A drone's 20 litre spray tank, moulded in HDPE with 3 mm walls, needs a threaded outlet below each of two 12 mm drain holes in its floor. With the floor's underside as datum, a screw cap with a 24 x 2 mm thread starts 4 mm down and has its seat 24 mm down, where a flat seal, 14 x 23.5 x 2.5 mm, is to be squeezed to 2 mm. The cap is 36 mm across. Lifted out full, the tank stands partly on these caps, with about 54 N on each. The joint to the tank must stay tight against farm chemicals at 0.05 bar. That makes 800 outlets a year.

A joint that stays tight without glue or a second seal means welding, and HDPE welds reliably only to itself. The neck is therefore HDPE too, turned from bar and spin welded to the floor. At 800 a year a mould for so simple a shape is hard to justify.

Its flange is 36 mm across, the same as the cap, and 3 mm thick like the tank's wall, so both sides of the weld heat alike. The neck ends 22 mm below the floor. That leaves the 2 mm in which the cap squeezes its seal.

The thread covers the lower 15 mm. Above it a 4 mm relief, 21 mm across, gives the threading tool room to run out. A 1.4 mm chamfer at the end helps the cap to start. The bore is 12 mm, equal to the hole in the floor, so no ledge holds back liquid.

The part in OpenSCAD (millimetres):

```openscad
// Drain neck.

$fn = 96;

DRAIN_BORE = 12;
DRAIN_THREAD = [24, 2, 22];
WELD_T = 3;
DRAIN_D = 36;

function neck_profile(thread, flange, body) =
    let (d = thread[0], long = thread[2])
    [
        [d / 2 - 1.4, -long],
        [d / 2, -long + 1.4],
        [d / 2, -body - 4],
        [d / 2 - 1.5, -body - 4],
        [d / 2 - 1.5, -body],
        [flange / 2, -body],
        [flange / 2, 0]
    ];

module drain_neck(thread, flange, body, bore) {
    rotate_extrude()
        polygon(concat(
            [[bore / 2, -thread[2]]],
            neck_profile(thread, flange, body),
            [[bore / 2, 0]]
        ));
}

drain_neck(DRAIN_THREAD, DRAIN_D, WELD_T, DRAIN_BORE);
```
